Six cables, in a bundle 46 mm across, pass through a greased main reducer; this part keeps the grease off them. Datum is the end face of the reducer's output, z inward. The part turns with the output, half a turn each way at up to 110°/s. The output's bore is 72 mm to z = 55. Round its mouth lie an O-ring recess 78 mm across and four M4 threads on an 86 mm circle. Up to z = 128 the input shaft spins round the part with a 76 mm bore. A 70 × 90 × 10 mm lip seal sits from z = 174 to 184, flush with the gear case's outside, and is pushed on over the part's far end. In front of the datum there is room 120 mm across. 150 a year.

Grease has two ways out, at the output's face and at the lip seal, so the part is a flanged tube that closes both. It is turned from C45 tube.

The flange is 98 mm across and 5 mm thick. It covers the O-ring recess, takes four M4 screws in 4.5 mm holes, and fits the 120 mm space. Behind it a ground pilot of 71.97 mm, 35 mm long, slides into the bore and centres the tube, with no pressing force on the reducer's bearing.

From there the tube is 70 mm outside, which leaves 3 mm all round to the spinning input shaft. The seal's track is ground. The tube ends at z = 195, 11 mm outside the case. Over the last 6 mm it tapers from 70 to 66 mm, a slope of 18°, to lead the seal's lip on. A seal for a 70 mm shaft needs a lead-in that starts at 66 mm or less and rises at 15 to 30°. A 1 mm chamfer would start at 68 mm, 2 mm too wide, so the lip could catch on the edge and then leak. The taper stays 5 mm clear of the seal. The 60 mm bore leaves 7 mm round the bundle, and the wall is 5 mm, which the taper and the bore's 1 mm chamfer thin to 2 mm at the end.

The part in FreeCAD (millimetres):

```python
"""Cable tube."""

import math

import FreeCAD as App
import Part
from FreeCAD import Vector

CLEAR = {3: 3.4, 4: 4.5, 5: 5.5, 6: 6.6, 8: 9, 10: 11, 12: 13.5, 16: 17.5}  # ISO 273, medium
SLIP = 0.03


def circle_of(d, count, z, first=0, at=(0, 0)):
    """Evenly spaced spots on a bolt circle."""
    turns = [math.radians(first + 360 * k / count) for k in range(count)]
    return [Vector(at[0] + d / 2 * math.cos(t), at[1] + d / 2 * math.sin(t), z) for t in turns]


MAIN_BORE, MAIN_SPIGOT = 72, (120, 5)
MAIN_SEAL = (70, 90, 10)

start, end = -MAIN_SPIGOT[1], 195
edge = 1
flange = 98 / 2
fit = (MAIN_BORE - SLIP) / 2
seal = MAIN_SEAL[0] / 2
bore = 60 / 2
step = (fit - seal) / 2  # chamfer on the low shoulder, half its height

# it slides in and is screwed on, which spares the reducer's bearing; the cone leads the seal's lip on
outside = [
    (flange - edge, start),
    (flange, start + edge),
    (flange, -edge),
    (flange - edge, 0),
    (fit, 0),
    (fit, 35 - step),
    (fit - step, 35),
    (seal, 35),
    (seal, 189),
    (66 / 2, end),
]
inside = [
    (bore + edge, start),
    (bore, start + edge),
    (bore, end - edge),
    (bore + edge, end),
]

points = [Vector(r, 0, z) for r, z in outside + inside[::-1]]
half_section = Part.Face(Part.makePolygon(points + points[:1]))
piece = half_section.revolve(Vector(0, 0, 0), Vector(0, 0, 1), 360)

# Clearance holes for the M4 screws, through the flange
CABLE_TUBE_HOLES = circle_of(86, 4, start - 1, 45)
drills = [Part.makeCylinder(CLEAR[4] / 2, -start + 2, spot) for spot in CABLE_TUBE_HOLES]

result = piece.cut(drills)
Part.show(result)
```
